The middle section of an underwater propeller motor is yours. It houses two curved magnets, closes the magnetic circuit behind them, and joins nose, tail and column.

Datum: the point where the column's axis meets the motor's; x aft.

- Nose cone and tail housing butt at x = −40 and x = 100. Both are 80 mm outside there, with spigots of 71.92 × 10 mm and O-rings 4 mm in from each end, for a 72 mm bore.
- Magnets: 71.1 mm over their backs, x = 22 to 82, bonded.
- The column's boss, 39.7 mm in diameter, enters from above at x = 0.
- A 4 mm fin stands below, from x = 10 to 84.

Peak thrust is 240 N. The water is chlorinated and slightly salty. 30 a year.

The magnets decide the material. Aluminium or 316 would resist the water better, but neither carries the flux. So it is mild steel, which also lets boss and fin be welded on, with a powder coat outside.

I start from thick tube and bore it to 71.2 mm for the magnets, which leaves a 4.4 mm wall to carry their flux. The outside is 80 mm, flush with nose and tail. The length is 140 mm between their shoulders.

Welding the boss and fin pulls a thin barrel out of round, and the O-rings would then leak. The last 12 mm at each end are therefore bored to 72 mm after welding, longer than the 10 mm spigots. Chamfers lead the O-rings in.

A 40 mm hole in the top takes the boss with a small gap for the weld. It ends at x = 20, just ahead of the magnets. The sealing bores are masked when the barrel is coated. That leaves them bare, and salty water wets the first 3 mm or so of each, up to the O-ring: rust there would creep under the ring and let water into the motor. I therefore have bores, end faces and spigots packed with waterproof grease when the pod is closed, of a kind without silicone, which would foul the motor's brushes. Water slowly washes the grease out, so each year the pod is opened, the bores are checked for rust, and grease and O-rings are renewed. A barrel that has rusted under a ring is replaced.

CAD program (CadQuery, mm):

```python
"""Pod barrel, about the brief's datum; here z runs aft and x up."""

import cadquery as cq

POD_D = 80
POD_BORE = 72
BARREL = (-40, 100)
MAGNET_BORE, BARREL_LAND = 71.2, 12  # the barrel's ends are bored to size after welding, masked from the coat and greased
BOSS_D = 40
OUTER_EDGE, BORE_EDGE = 0.5, 1  # chamfers at the barrel's ends

fore, aft = BARREL

# Half section as (radius, z): up the outside, then back down the stepped bore
profile = [
    (POD_D / 2 - OUTER_EDGE, fore),
    (POD_D / 2, fore + OUTER_EDGE),
    (POD_D / 2, aft - OUTER_EDGE),
    (POD_D / 2 - OUTER_EDGE, aft),
    (POD_BORE / 2 + BORE_EDGE, aft),
    (POD_BORE / 2, aft - BORE_EDGE),
    (POD_BORE / 2, aft - BARREL_LAND),
    (MAGNET_BORE / 2, aft - BARREL_LAND),
    (MAGNET_BORE / 2, fore + BARREL_LAND),
    (POD_BORE / 2, fore + BARREL_LAND),
    (POD_BORE / 2, fore + BORE_EDGE),
    (POD_BORE / 2 + BORE_EDGE, fore),
]

barrel = cq.Workplane("XZ").polyline(profile).close().revolve(360, (0, 0, 0), (0, 1, 0))

# Boss hole, through the upper wall only
boss_hole = cq.Workplane("YZ").circle(BOSS_D / 2).extrude(POD_D)

result = barrel.cut(boss_hole)
```
